A strip 390 mm wide would sag between its edges as it is fed through a progressive die, so twenty sprung supports in each die hold up its middle, and we need 200 of them a year. Each support slides upright in a 50 x 20 mm window with 3.5 mm corners, long side along the feed, in a die plate 25 mm thick; it carries the strip 12 mm above the plate's face, and the strip's cut end and the edges of its slots must not catch on it. Below is a 58 x 28 mm window, 20 mm deep, where a central spring of 13 mm outside diameter pushes up with about 21 N at most, while from above a flat stripper presses the support level with the die face, 40 times a minute for 1.5 million oily strokes.

This support must slide freely, stay in its window and let cut edges pass over it. It is milled from 42CrMo4 and nitrided, which gives a hard sliding skin with little distortion; its top and bottom are then ground.

The body measures 49.9 x 19.9 mm, which leaves 0.05 mm a side in the window. The oblong shape keeps it from turning and gives the strip a long rest along the feed. Its height of 37 mm is the 25 mm plate plus 12 mm of lift.

A 3 mm chamfer runs round the top, so that a sagging edge rides up instead of catching. It leaves a flat of 43.9 x 13.9 mm.

At the bottom, a foot of 56 x 26 mm stops under the die plate and gives the spring a flat seat. It is 5 mm thick, so 15 mm of travel remains where 12 mm is needed.

The part in build123d (millimetres):

```python
"""Block lifter."""

from build123d import *

LIFTER_PLAY = 0.1
LIFT = 12
DIE_T = 25
COLLAR = 3
COLLAR_H = 5
BLOCK_L, BLOCK_W, BLOCK_RAMP, BLOCK_H = 50, 20, 3, DIE_T + LIFT
CORNER = 3.5


def rect(length, width):
    return [(-length / 2, -width / 2), (length / 2, -width / 2), (length / 2, width / 2), (-length / 2, width / 2)]


def grown(corners, by=0, radius=CORNER):
    """A square-cornered outline made larger all round, as (x, y, radius) at each corner."""
    points, result = [Vector(p) for p in corners], []
    for before, here, after in zip(points[-1:] + points, points, points[1:] + points[:1]):
        a, b = (here - before).normalized(), (after - here).normalized()
        result.append((here.X + by * (a.Y + b.Y), here.Y - by * (a.X + b.X), radius + by * a.cross(b).Z))
    return result


def rounded(outline):
    with BuildSketch(mode=Mode.PRIVATE) as sketch:
        with BuildLine():
            FilletPolyline(*[(x, y) for x, y, _ in outline], radius=[r for _, _, r in outline], close=True)
        make_face()
    return sketch.face()


with BuildPart() as block:
    extrude(rounded(grown(rect(BLOCK_L, BLOCK_W), -LIFTER_PLAY / 2)), BLOCK_H)
    chamfer(block.edges().group_by(Axis.Z)[-1], BLOCK_RAMP)
    extrude(rounded(grown(rect(BLOCK_L, BLOCK_W), COLLAR)), -COLLAR_H)

result = block.part
```
